An upright plate crosses the frame of a battery rail cart and carries the front bearing of a drive shaft. Positions: x from the cart's middle, z above the rail.

- It stands on the floor at z 20, between two 10 mm welded walls with inner faces at x ±412. The walls can be slotted to suit.
- A deck ledge lies above it, underside at z 201.
- The 25 mm shaft runs through it at x 0, z 140.6. Shaft, bearing and front sprocket are lowered in from above as one unit.
- The bearing's flange takes two M14 bolts, 99 mm apart on a level line through the shaft. Peak load is about 2.6 kN.
- A chain runs 32 mm in front, from x -348, z 67.5 to x 0, z 140.6. It must be oiled from behind the plate.
- Seven 4 mm sensor leads pass at x -75, z 42.
- Dry, dusty warehouse; 200 a year.

The shaft arrives with its sprocket already on, so a closed hole will not do. A slot 40 mm wide runs down from the top edge and ends in a half round about the shaft's centre. The bearing's flange bridges it, bolted through two 16 mm holes.

I use 8 mm S235, cut by laser with no bends. Each bolt brings about 1.3 kN, and on 14 by 8 mm that is only 12 MPa.

Two tabs on each end, 28 mm high at z 75 and 150, reach 9 mm into slots in the walls. They place the plate for welding and stay below the walls' outer faces. The top edge is at z 199, 2 mm under the ledge.

A window of 180 by 90 mm, with 20 mm corners, opens onto the chain's upper strand for the oil can. The leads get a 32 mm hole for a rubber grommet.

The model, in build123d:

```python
"""Front partition."""

import math
from functools import cache
from build123d import *

DECK_Z = 207
SKIN = 2
LEDGE_T = 4
WHEEL_D = 135
LANE_Z = WHEEL_D / 2
DRIVE_X = -348
FRAME_Z, FRAME_TOP = 15, DECK_Z - SKIN
PLATE_T = 10
WALL_X = 412
WALL_OUT = WALL_X + PLATE_T
FLOOR_T = 5
FLOOR_Z = FRAME_Z + FLOOR_T
PARTITION_T = 8
PARTITION_TABS = (75, 150)
TAB_H = 28
CHAIN_WINDOW, CHAIN_WINDOW_AT = (180, 90), (-210, 115)  # the front lane chain is oiled through it
GROMMET_HOLE = 32
LOW_WAY = (-75, 42)
PITCH = 12.7
LANE_SPAN = 28
CHAIN_SLOPE = math.degrees(math.acos(-DRIVE_X / (LANE_SPAN * PITCH)))
CROSS_Z = LANE_Z + LANE_SPAN * PITCH * math.sin(math.radians(CHAIN_SLOPE))
UNIT_BOLTS = 99
UNIT_BOLT_HOLE = 16
UNIT_WAY = 40


def grid(dx, dy, x=0, y=0):
    """The corners of a rectangle about (x, y); its two ends if one side is 0."""
    return [(x + i, y + j) for i in sorted({-dx / 2, dx / 2}) for j in sorted({-dy / 2, dy / 2})]


def drill(bores):
    for b in bores:
        r = b.d / 2
        mouth = [(b.sink / 2, 0), (r, b.sink / 2 - r)] if b.sink else [(r, 0)]
        end = b.depth + b.extra
        if b.extra:
            floor = ([(r, b.depth), (b.drill / 2, b.depth)] if b.drill < b.d else []) + [(b.drill / 2, end), (0, end + 0.3 * b.drill)]
        else:
            floor = [(r, end), (0, end)]
        revolve(Plane(b.at, z_dir=b.along) * outline([(0, 0), *mouth, *floor]), Axis(b.at, b.along), mode=Mode.SUBTRACT)


def outline(points, plane=Plane.XZ):
    with BuildSketch(plane) as face:
        with BuildLine():
            Polyline(*points, close=True)
        make_face()
    return face.sketch


def partition(top, ways, bolts=(), bores=(), window=False):
    with BuildPart() as plate:
        with BuildSketch():
            with Locations((0, (FLOOR_Z + top) / 2)):
                Rectangle(2 * WALL_X, top - FLOOR_Z)
            with Locations(*[(0, z) for z in PARTITION_TABS]):
                Rectangle(2 * WALL_OUT - 2, TAB_H)
            with Locations((0, FRAME_TOP)):  # the cross shaft drops in from above
                SlotCenterToCenter(2 * (FRAME_TOP - CROSS_Z), UNIT_WAY, rotation=90, mode=Mode.SUBTRACT)
            with Locations(*ways):
                Circle(GROMMET_HOLE / 2, mode=Mode.SUBTRACT)
            for at in bolts:
                with Locations(at):
                    Circle(UNIT_BOLT_HOLE / 2, mode=Mode.SUBTRACT)
            if window:
                with Locations(CHAIN_WINDOW_AT):
                    RectangleRounded(*CHAIN_WINDOW, 20, mode=Mode.SUBTRACT)
        extrude(amount=PARTITION_T)
        drill(bores)
    return plate.part


@cache
def make_front_partition():
    """It ends 2 under the deck ledge. It is drawn lying flat: y is the height above the rail, and z runs from the rear face toward the chain."""
    return partition(FRAME_TOP - LEDGE_T - 2, [LOW_WAY], bolts=grid(UNIT_BOLTS, 0, 0, CROSS_Z), window=True)


result = make_front_partition()
```
